- The pad that a desk chair's sitter sits on, between cloth-covered webbing and a 1 mm stretched cover.
- Datum: column axis, and the seat frame's underside as zero height.
- Below: flat cloth at 69 mm. The webbing under it gives some 25 mm under an 80 kg sitter.
- Around: rails 65 mm high. Their upholstered edge lies 256 mm from the centreline abreast of the column and widens forward by 7.5 degrees a side. The front edge bows with a radius of about 1,400 mm and lies 283 mm ahead, with corners of about 29 mm radius.
- Behind: the back frame's face, 245 mm behind the axis at the pad's foot. Keep 8 mm free in front of it for the cover's hem.
- Sitters of 50 to 130 kg, daily, for ten years.
- Under 80 kg the sitting surface should come down to 82 mm or lower.
- 300 a year.

Height decides this pad. It is polyurethane foam, moulded in a simple mould, with a flat underside that is glued to the cloth. A band knife's straight blade cannot cut the top, which curves both ways.

The crown stands at 122 mm, so the foam is 53 mm thick there. With the cover the surface starts at 123 mm. The webbing takes 25 mm of the 41 mm it must sink, and the foam has to give the other 16 mm, about a third of its thickness. A sitting test must settle the grade.

The top is one dome, highest near the column's axis, so the cover pulls tight over it without hollows. The sides fall away sooner than the front and rear. At the front the pad swells about 6 mm beyond the rail's edge, which puts foam between the sitter's legs and the wood. The rear edge ends about 229 mm behind the axis, clear of the hem.

The model, in CadQuery:

```python
"""Seat foam."""

from math import cos, exp, pi, radians, sin, tan, tanh
import cadquery as cq

CLOTH = 1
WEB_T = 1.5
SEAT_HALF, SEAT_FRONT, SEAT_BOW, SEAT_CORNER = 257.5, -285, 1400, 30
SEAT_REAR, SPLAY = 235, 7.5
RAIL_H = 65
SKIRT = 1.5
CUSHION_H, CUSHION_LIP, CUSHION_REAR, CUSHION_TOE = 57, 7, 232, 5
CUSHION_IN = (235, 235, 220)  # how far its crown lies in from the sides, front and rear


def seat_half(y, inset=0):
    return SEAT_HALF - y * tan(radians(SPLAY)) - inset / cos(radians(SPLAY))


def seat_plan(side=0, front=0, rear=0, corner=SEAT_CORNER, flare=0):
    """The seat from above, drawn in by so much at its sides, front and rear."""
    half = [(seat_half(y, side) - y * tan(radians(flare)), y) for y in (2 * SEAT_FRONT, SEAT_REAR - rear)]
    return (
        cq.Sketch()
        .polygon([*half, *[(-x, y) for x, y in half[::-1]], half[0]])
        .push([(0, SEAT_FRONT + SEAT_BOW)])
        .circle(SEAT_BOW - front, mode="i")
        .reset()
        .vertices()
        .fillet(corner)
        .reset()
        .faces()
        .val()
    )


def cushion(grow):
    """The seat pad above the rails: a dome, fuller toward the rear, that swells a little over the front rail."""
    sections = []
    for k in range(21):
        f = k / 20
        swell = CUSHION_LIP * 7 * f * exp(0.5 - 25 * f * f)
        side, front, rear = (depth * f ** power for depth, power in zip(CUSHION_IN, (2.3, 2.9, 2.9)))
        plan = seat_plan(SKIRT + side - grow, SKIRT + front - swell - grow, SEAT_REAR - CUSHION_REAR + rear + CUSHION_TOE * tanh(15 * f) - grow,
                         SEAT_CORNER - SKIRT + grow + 70 * sin(f * f * pi) - 14 * f ** 4, swell / 4 - SPLAY * f ** 3)
        height = RAIL_H + (CUSHION_H + grow) * sin(f * pi / 2.05)
        sections.append(plan.outerWire().moved(cq.Location((0, 0, height))))
    return cq.Workplane(obj=cq.Solid.makeLoft(sections))


below = cq.Workplane("XY").box(800, 800, RAIL_H + 2 * WEB_T + CLOTH, centered=(True, True, False))
foam = cushion(0).cut(below)

result = foam
```
